- Joins a robot's wrist to its forearm and holds the reducer that rolls the wrist.
- Datum: the forearm's end face, 131 mm across; distances run forward.
- Forearm: a centring bore of 84 mm, 5 mm deep. Eight M6 screws, 54 mm from the axis, 10° either side of each diagonal, reach 11 mm in. A 6 mm pin at the bottom, 54 mm out, stands 10 mm proud. A 32 mm shaft end reaches to 1 mm.
- Reducer: its flange, 120 mm across, seats at 50 mm. Its 90 mm body reaches 35 mm back. Twelve M5 screws on a 109 mm circle, evenly spaced from 15° off the top, reach 8 mm in. A 5 mm pin at the top, 54 mm out, is pressed 8 mm in.
- A 30 × 47 × 7 mm shaft seal runs on the reducer's input neck, behind its body.
- Load: 98 N m twist, 100 N m bending. Spatter. 1,000 yearly.

This is a thick ring with a web, the same all round, so a gravity die gives the blank and a lathe finishes it from both ends. A356 keeps it light at the far end of the arm.

The reducer's body fills a 90 mm bore, 36 mm deep, with 1 mm to spare. Behind it a web, 18 mm thick with the spigot, carries the seal in a 47 mm seat, and a 41 mm passage clears the shaft end. The outside tapers from 131 to 122 mm, which leaves 16 mm of wall at the front for the M5 threads.

A 4 mm spigot of 83.92 mm centres the housing in the forearm. Friction carries the twist: eight M6 screws at about 9 kN each, with 0.15 friction at 54 mm, hold 580 N m against 98. The lower pin hole is 6.1 mm, so that the pin only sets the angle and the spigot does the centring.

The part in build123d (millimetres):

```python
"""Wrist housing, drawn with Z forward from the forearm's end face and Y up."""

import math
from typing import NamedTuple
from build123d import *

PITCH = {2.5: 0.45, 3: 0.5, 4: 0.7, 5: 0.8, 6: 1, 8: 1.25, 10: 1.5, 12: 1.75, 16: 2}
CLEARANCE = {2.5: 2.9, 3: 3.4, 4: 4.5, 5: 5.5, 6: 6.6, 8: 9, 12: 14}
COUNTERBORE = {3: 6.5, 4: 8.5, 5: 10, 6: 11, 8: 15}
DOWEL_LENGTH = {4: 12, 6: 20}
WAYS = {"+X": (1, 0, 0), "-X": (-1, 0, 0), "+Y": (0, 1, 0), "-Y": (0, -1, 0), "+Z": (0, 0, 1), "-Z": (0, 0, -1)}


def face(way, x=0, y=0, z=0):
    """A plane through a point that looks along one of the axes."""
    return Plane(origin=(x, y, z), x_dir=(0, 1, 0) if "X" in way else (1, 0, 0), z_dir=WAYS[way])


def polar(r, angle):
    return r * math.cos(math.radians(angle)), r * math.sin(math.radians(angle))


def ring(circle, count, start=None):
    """Evenly spaced places on a pitch circle, half a step off the axes unless a start is given."""
    return [polar(circle / 2, (180 / count if start is None else start) + 360 * k / count) for k in range(count)]


def corners(u, v):
    return [(u, v), (-u, v), (-u, -v), (u, -v)]


class Seat(NamedTuple):
    """A round machined face or bore: it stands on its floor, and may have a lead-in at the given height."""
    floor: Plane
    d: float
    height: float
    lead: float = 0


class Flat(NamedTuple):
    """A milled flat or pocket with round corners, standing on its floor."""
    floor: Plane
    length: float
    width: float
    r: float
    height: float


class Holes(NamedTuple):
    """Like holes that go into a face. Tapped ones are d at the thread; sunk is the depth of a counterbore above the mouth."""
    mouth: Plane
    at: list
    d: float
    depth: float
    tapped: bool = False
    sunk_d: float = 0
    sunk: float = 0
    pitch: float = 0

    @property
    def lead(self):
        return self.pitch or PITCH[self.d]

    @property
    def drill(self):
        return round(self.d - self.lead + 0.001, 1) if self.tapped else self.d

    @property
    def drilled(self):
        return self.depth + 2 * self.lead if self.tapped else self.depth


class Screws(NamedTuple):
    """A set of screws whose heads bear on one plane; grip is what they pass through before their thread."""
    size: int
    length: int
    under: Plane
    at: list
    grip: float
    kind: str = "ISO4762"

    @property
    def name(self):
        return f"{self.kind} M{self.size}x{self.length}"

    def clear(self, sunk=0, beyond=4):
        return Holes(self.under, self.at, CLEARANCE[self.size], self.grip + beyond, False, COUNTERBORE.get(self.size, 0), sunk)

    def tapped(self):
        return Holes(self.under.offset(-self.grip), self.at, self.size, self.length - self.grip + 2 * PITCH[self.size], True)

    def places(self, frame):
        return [frame * self.under.location * Pos(u, v) for u, v in self.at]


class Notch(NamedTuple):
    """The V that a zeroing gauge's pin drops into; it runs along the x of its face."""
    top: Plane
    length: float = 6
    depth: float = 1.5


class Dowel(NamedTuple):
    """A pin that clocks a joint. Its seat looks out of the piece that holds it, and held is how deep it is pressed in there."""
    seat: Plane
    d: int
    held: float

    def hole(self):
        return Holes(self.seat, [(0, 0)], self.d - K6, self.held + 2)

    def place(self, frame):
        return frame * self.seat.offset(-self.held).location


class Bearing(NamedTuple):
    name: str
    bore: float
    outside: float
    width: float
    grams: int = 0


class Reducer(NamedTuple):
    """A reducer; the face that seats on its housing is z = 0 and its output looks to +z. Pairs are diameter and height."""
    name: str
    ratio: int
    flange: tuple
    spigot: tuple
    output: tuple
    recess: tuple
    bearing: Bearing
    bearings_at: tuple
    case_screw: tuple  # size, length, pitch circle, count, depth of the heads
    output_screw: tuple  # size, places
    input_bore: float
    grams: int
    pins: tuple  # the dowels of its case and of its output: diameter, radius, angle
    wave_bearing: Bearing = None  # where the wave generator runs in ball bearings of the unit's own
    wave_bearings_at: tuple = ()
    cover: float = 0  # how far the housing of the first of them stands out behind the spigot

    def case_dowel(self, mount):
        d, r, angle = self.pins[0]
        return Dowel(mount.shift_origin(mount.from_local_coords((*polar(r, angle), 0))), d, DOWEL_LENGTH[d] / 2)

    def output_dowel(self, mount):
        d, r, angle = self.pins[1]
        return Dowel(Plane(mount.from_local_coords((*polar(r, angle), self.output[1])), x_dir=mount.x_dir, z_dir=-mount.z_dir), d, DOWEL_LENGTH[d] / 2)

    def case_screws(self, mount):
        size, length, circle, count, sunk = self.case_screw
        return Screws(size, length, mount.offset(self.flange[1] - sunk), ring(circle, count), self.flange[1] - sunk)

    def output_screws(self, mount, grip, length):
        return Screws(self.output_screw[0], length, mount.offset(self.output[1] + grip), self.output_screw[1], grip)


FOREARM_RISE, FOREARM_LENGTH = 120, 620
LEAD = 0.8
K6 = 0.01  # how tight a bearing's ring sits
A4_REDUCER = Reducer("hollow-shaft strain wave reducer size 25 with input bearings, ratio 50", 50, (120, 17), (90, 25), (98, 40), (56, 3),
                     Bearing("crossed roller", 78, 100, 12), (5,), (5, 25, 109, 12, 0),
                     (6, [polar(43, a + b) for a in (90, 270) for b in (-20, 0, 20)]), 19, 2000, ((5, 54, 90), (4, 43, 0)),
                     Bearing("6806", 30, 42, 7), (-34, 4.5), 10)
WRIST_JOINT_X = 350
JOINT_FLANGE = 14
JOINT_SPIGOT = (84, 4)
JOINT_AT = [polar(54, a + b) for a in (45, 135, 225, 315) for b in (-10, 10)]
JOINT_SCREWS = Screws(6, 25, face("-X", WRIST_JOINT_X - JOINT_FLANGE, 0, FOREARM_RISE), JOINT_AT, JOINT_FLANGE)
JOINT_DOWEL = Dowel(face("+X", WRIST_JOINT_X, 0, FOREARM_RISE - 54), 6, 10)
HOUSING_X = WRIST_JOINT_X - FOREARM_LENGTH
A4_MOUNT = face("+X", -220)
HOUSING_LENGTH, HOUSING_D = A4_MOUNT.origin.X - HOUSING_X, (131, 122)
SHAFT_SEAL, HOUSING_WALL = (30, 47, 7), 14
NOTCH_PIN = (8, 6, 5, 8)  # diameter and height of its head, diameter of the cone in it, and depth in the wrist housing; it also clocks the A4 reducer


def spun(profile, plane=Plane.XY):
    """A solid of revolution from radii and heights."""
    points = [(r, 0, z) for r, z in profile]
    return plane * Solid.revolve(Face(Wire.make_polygon([p for p, q in zip(points, points[1:] + points[:1]) if p != q])), 360, Axis.Z)


def outline(points, inset=0.0, r=0.0):
    """A closed outline, anticlockwise, with its sides moved in and its corners rounded."""
    moved = []
    for a, b, c in zip(points[-1:] + points, points, points[1:] + points[:1]):
        n, m = (Vector(p[1] - q[1], q[0] - p[0]).normalized() for p, q in ((a, b), (b, c)))
        moved.append(Vector(b) + (n + m) * (inset / (1 + n.dot(m))))
    shape = Face(Wire.make_polygon(moved))
    return (shape.fillet_2d(r, shape.vertices()) if r else shape).outer_wire()


def slab(plane, points, start, end, r=0.0):
    return Solid.extrude(Face(plane.offset(start) * outline(points, 0, r)), plane.z_dir * (end - start))


def cutter(feature):
    """The room that a machined feature takes."""
    if isinstance(feature, Seat):
        r, h, lead = feature.d / 2, feature.height, feature.lead
        return [spun([(0, 0), (r, 0), (r, h - lead), (r + lead, h), (0, h)], feature.floor)]
    if isinstance(feature, Flat):
        return [slab(feature.floor, corners(feature.length / 2, feature.width / 2), 0, feature.height, feature.r)]
    if isinstance(feature, Notch):
        return [Solid.make_loft([feature.top.offset(r - feature.depth) * outline(corners(feature.length / 2 + r, r), 0, 0.98 * r) for r in (0.05, feature.depth + 1)], ruled=True)]
    r, core, top = feature.d / 2, feature.drill / 2, feature.sunk
    mouth = [(0, top), (feature.sunk_d / 2, top), (feature.sunk_d / 2, 0)] if top else [(0, 0)]
    point = 0.6 * core if feature.d < 26 else 0
    hole = spun([*mouth, (r, 0), (r, -feature.depth), (core, -feature.depth), (core, -feature.drilled), (0, -feature.drilled - point)])
    return [feature.mouth.location * Pos(u, v) * hole for u, v in feature.at]


def machine(*features):
    """Cuts seats, flats, notches and holes from the piece being built."""
    add([room for feature in features for room in cutter(feature)], mode=Mode.SUBTRACT, clean=False)


HOUSING_HOLES = [A4_REDUCER.case_screws(face("+Z", z=HOUSING_LENGTH)).tapped(), JOINT_SCREWS._replace(under=face("-Z", z=-JOINT_FLANGE)).tapped()]
HOUSING_PIN_HOLES = [Holes(face("+Z", z=HOUSING_LENGTH), [polar(*A4_REDUCER.pins[0][1:])], A4_REDUCER.pins[0][0], NOTCH_PIN[3] + 2),
                     Holes(face("-Z"), [(0, FOREARM_RISE - JOINT_DOWEL.seat.origin.Z)], JOINT_DOWEL.d + 0.1, DOWEL_LENGTH[JOINT_DOWEL.d] - JOINT_DOWEL.held + 1)]


def housing_profiles():
    """Outside and inside of the wrist housing, each from the rear to the front."""
    (spigot, long), (seal, wide), seat = JOINT_SPIGOT, SHAFT_SEAL[1:], A4_REDUCER.spigot[0] / 2
    outside = [(spigot / 2 - 0.04 - LEAD, -long), (spigot / 2 - 0.04, -long + LEAD), (spigot / 2 - 0.04, 0), (HOUSING_D[0] / 2 - 1, 0), (HOUSING_D[0] / 2, 1),
               (HOUSING_D[1] / 2, HOUSING_LENGTH - 1), (HOUSING_D[1] / 2 - 1, HOUSING_LENGTH)]
    inside = [(seal / 2 - 3, -long), (seal / 2 - 3, HOUSING_WALL - wide), (seal / 2, HOUSING_WALL - wide), (seal / 2, HOUSING_WALL - 0.5), (seal / 2 + 0.5, HOUSING_WALL),
              (seat, HOUSING_WALL), (seat, HOUSING_LENGTH - LEAD), (seat + LEAD, HOUSING_LENGTH)]
    return outside, inside


outside, inside = housing_profiles()
with BuildPart() as housing:
    add(spun(outside + inside[::-1]))
    machine(*HOUSING_HOLES, *HOUSING_PIN_HOLES)

result = housing.part
```
